A satellite's telescope hangs from the body's top frame on three legs, 120° apart and 220 mm from its axis. Datum: the middle of the leg's foot, on the telescope's backplate.
- The frame's underside is 48 mm above the backplate.
- At each end two M4 screws hold the leg, 12 mm either side of its middle, across the radius.
- Backplate and frame are aluminium. Heaters hold the backplate at 20 °C, while the frame may run from −40 to 65 °C. The leg must give along the radius and be stiff the other two ways.
- It may leak 5 W at most across 60 K.
- The telescope weighs 16 kg; at 10 g a leg carries 520 N upright, or up to 1,050 N sideways, across the radius.
- 150 legs a year, for use in vacuum.

Heat decides the metal, and cold its grade. The leg is a 2.5 mm blade, 36 mm wide and 30 mm long, between two 9 mm blocks. In titanium grade 5 (Ti-6Al-4V) it leaks 6.7 × 90 × 10⁻⁶ / 0.03 × 60 = 1.2 W; in aluminium it would leak 30 W. It is milled from a block, with 4.5 mm radii at the blade's ends.

The blade is thin along the radius and wide across it. Launch puts 520 / 90 = 6 MPa on it upright, and 1,050 × 15 / 540 = 29 MPa sideways. Cold is harder: over 60 K the frame shrinks by 0.31 mm at the leg, which would bend an even blade to 3 × 114,000 × 2.5 × 0.31 / 30² = 295 MPa. The radii stiffen its ends and add about a quarter, which makes 370 MPa. Grade 5 yields at 830 MPa, and springs back. Grade 2 would leak 3 W, which is allowed, and is a little less stiff, but it would still see 370 × 105 / 114 = 340 MPa and yields at 275 MPa: at −40 °C a leg of it would take a lasting bend.

The model, in build123d:

```python
"""Camera leg, of titanium grade 5: grade 2 would take a lasting bend when the frame is cold."""

from build123d import *

METRIC = {3: (0.5, 3.4, 6, 5.5, 2.5), 4: (0.7, 4.5, 8, 7, 3), 5: (0.8, 5.5, 10, 8.5, 4), 6: (1, 6.6, 11, 10, 5), 8: (1.25, 9, 15, 13, 6)}
BUS_H = 530
BUS_Z = 106
BUS_TOP = BUS_Z + BUS_H
FRAME_T = 18
BENCH_Z = 533
BENCH_T = 37
LEG_W = 36
LEG_T = 14
LEG_FLANGE = 9
LEG_BLADE = 2.5
LEG_SCREW = 12
LEG_H = BUS_TOP - FRAME_T - BENCH_Z - BENCH_T
UP, DOWN = (0, 0, 1), (0, 0, -1)
UNDER = (Align.CENTER, Align.CENTER, Align.MAX)


def aim(point, way=UP, x=None):
    return Plane(origin=point, x_dir=x, z_dir=way).location


def on(spots, z=0, way=UP):
    """Mouths of holes in a level face that looks up or down."""
    return [aim((x, y, z), way, (1, 0, 0)) for x, y in spots]


def drill(mouths, d, depth):
    with Locations(*mouths):
        Cylinder(d / 2, depth, align=UNDER, mode=Mode.SUBTRACT)


def tap(mouths, size, depth, blind=True):
    drill(mouths, size, depth)
    if blind:
        drill(mouths, size - METRIC[size][0], depth + 3 * METRIC[size][0])


with BuildPart() as part:
    with BuildSketch(Plane.XZ):
        with Locations((0, LEG_H / 2)):
            Rectangle(LEG_T, LEG_H)
        with Locations(*[(s * (LEG_T + LEG_BLADE / 2), LEG_H / 2) for s in (-1, 1)]):
            RectangleRounded(2 * LEG_T, LEG_H - 2 * LEG_FLANGE, 4.5, mode=Mode.SUBTRACT)
    extrude(amount=LEG_W / 2, both=True)
    spots = [(0, -LEG_SCREW), (0, LEG_SCREW)]
    tap(on(spots, LEG_H) + on(spots, 0, DOWN), 4, LEG_FLANGE - 0.5)

result = part.part
```
